Between the roof of a transceiver cage and the bezel around it there is a gap of 0.475 mm, which must be bridged electrically along the roof's width of 28.75 mm. The bezel's edge bears about 4.4 mm behind the cage's mouth and slides on from the front as the board is fitted; the roof is flat and free for the first 7.5 mm, and anything fixed to it must lie at the very front, ahead of the bezel. Contact has to survive small errors in the cut-out without loading the bezel heavily. The need is 200,000 a year, for indoor equipment at -40 to +85 °C.

Low force over an uneven edge calls for thin, separate fingers. I use tinned phosphor bronze foil, 0.05 mm thick, slit and bowed in a die.

Ten fingers, 2.45 mm wide at 2.85 mm pitch, grow from one band along the front. The band is flat so that it can be spot welded to the roof, and its front edge is scalloped. Each finger bows up from 2.3 mm behind the mouth, crowns at 4.35 mm under the bezel's edge and comes back down to the roof at 6.4 mm. The rear ends are free and slide as the bow flattens.

The crown stands 0.83 mm proud, so the bezel presses it in by 0.35 mm. The bow is bent at a 1.5 mm radius, gentle for spring temper. I expect a small set at the first fitting, after which it springs back.

CAD program (CadQuery, mm):

```python
"""Top EMI spring."""

import math

import cadquery as cq

T = 0.25  # thickness of the cage's sheet
PORT_W = 14.0
PITCH = PORT_W + T
FOIL, BOW_R, BOW_H = 0.05, 1.5, 0.95  # a bezel cut-out of 29.7 x 10.4 presses the bows in by 0.35
BAND_START, BOW_START, BOW_END = 0.3, 2.3, 6.4
CROWN = ((BOW_START + BOW_END) / 2, BOW_H)
SLIT_W, SLIT_START, SCALLOP_W, SCALLOP_D = 0.4, 1.4, 1.4, 0.25
TOP_FINGERS = 10


def polar(centre, radius, angle):
    return (centre[0] + radius * math.cos(angle), centre[1] + radius * math.sin(angle))


def bowed_sheet(width):
    """A band on z = 0 with a bow behind it."""
    slope = math.atan2(BOW_H - FOIL / 2, CROWN[0] - BOW_START)
    middle_r = BOW_R + FOIL / 2
    outer_r = BOW_R + FOIL
    up = math.pi / 2

    # centres of the bends
    foot = (BOW_START - middle_r * math.tan(slope / 2), FOIL / 2 + middle_r)
    crown = (CROWN[0], CROWN[1] - middle_r / math.cos(slope))
    tip = (BOW_END, FOIL / 2)

    return (
        cq.Workplane("YZ")
        .moveTo(BAND_START, 0)
        .lineTo(foot[0], 0)
        .threePointArc(polar(foot, outer_r, -up + slope / 2), polar(foot, outer_r, -up + slope))
        .lineTo(*polar(crown, BOW_R, up + slope))
        .threePointArc(polar(crown, BOW_R, up), polar(crown, BOW_R, up - slope))
        .lineTo(*polar(tip, -FOIL / 2, up - slope))
        .lineTo(*polar(tip, FOIL / 2, up - slope))
        .lineTo(*polar(crown, outer_r, up - slope))
        .threePointArc(polar(crown, outer_r, up), polar(crown, outer_r, up + slope))
        .lineTo(*polar(foot, BOW_R, -up + slope))
        .threePointArc(polar(foot, BOW_R, -up + slope / 2), (foot[0], FOIL))
        .lineTo(BAND_START, FOIL)
        .close()
        .extrude(width / 2, both=True)
    )


count = TOP_FINGERS
pitch = 2 * PITCH / TOP_FINGERS

slits = (
    cq.Workplane("XY", origin=(0, BOW_END, 0))
    .rarray(pitch, 1, count - 1, 1)
    .slot2D(2 * (BOW_END - SLIT_START), SLIT_W, 90)
    .extrude(BOW_H, both=True)
)

scallop = (
    cq.Workplane("XY")
    .polyline([
        (-SCALLOP_W / 2, 0),
        (SCALLOP_W / 2, 0),
        (SCALLOP_W / 2 - SCALLOP_D, SCALLOP_D),
        (-SCALLOP_W / 2 + SCALLOP_D, SCALLOP_D),
    ])
    .close()
    .extrude(BOW_H, both=True)
    .val()
)
scallops = (
    cq.Workplane("XY", origin=(0, BAND_START, 0))
    .rarray(pitch, 1, count, 1)
    .eachpoint(lambda loc: scallop.moved(loc))
)

result = bowed_sheet(count * pitch - SLIT_W).cut(slits).cut(scallops)
```
